The bar turns inside four rubber cords and carries the wheel arm of a field robot. Stations are measured from the mouth of the fixed tube, outward positive.

- Tube: 44 mm square inside. The bar sits on its axis, turned 45°.
- Cords: 16 mm thick, from −5 to −190 mm, one in each tube corner. The bar must squeeze them by a sixth, and must never touch the tube.
- Bar and cords slide into the tube together. A plug begins at −193 mm.
- Arm: from +6.5 to +21.5 mm, joined round the bar on both faces; the outer joint needs 3 mm of bar beyond the arm.
- Peak load: 718 N m of bending at −5 mm. Braking twist: 425 N m.
- 200 needed yearly.

A cord squeezed from 16 to 13.3 mm in the corner of a 44 mm tube leaves the bar's flat 15 mm from the axis. That makes a 30 mm square.

Sharp corners would reach 21.2 mm, only 0.8 mm from the wall. With 5 mm radii they reach 19.1 mm and leave 2.9 mm for the bar to tilt in the rubber.

The section modulus across the corners is about 3,310 mm³, so 718 N m gives 217 MPa. The twist gives 425,000/(0.208 × 30³) = 76 MPa of shear. S355 carries both and welds well to the arm.

Bright square bar, drawn to order with round corners, has the whole section ready, so the piece is sawn and its ends are turned. It runs from −192 to +24.5 mm, 216.5 mm in all. At the tail a 45° cone leads down to 28 mm diameter, so the bar enters the tube easily.

The part in OpenSCAD (millimetres):

```openscad
// Torsion bar.

$fn = 96;

eps = 0.01;

ARM_AT = 6.5;
ARM_T = 15;
SEAM = 3;  // the bar's end stands so far proud, in a fillet weld of this leg
BAR = 30;
BAR_R = 5;
BAR_TAIL_AT = -192;
BAR_TAIL_D = 28;  // outside this face a cone leads into the tube
ARM_FACE_AT = ARM_AT + ARM_T;
BAR_END_AT = ARM_FACE_AT + SEAM;


module rounded_square(size, r) {
    offset(r = r)
        square(size - 2 * r, center = true);
}


module bar() {
    difference() {
        translate([0, 0, BAR_TAIL_AT])
            linear_extrude(height = BAR_END_AT - BAR_TAIL_AT)
                rounded_square(BAR, BAR_R);

        translate([0, 0, BAR_TAIL_AT])
            rotate_extrude()
                polygon([
                    [BAR_TAIL_D / 2 - eps, -eps],
                    [BAR, -eps],
                    [BAR, BAR - BAR_TAIL_D / 2]
                ]);
    }
}


bar();
```
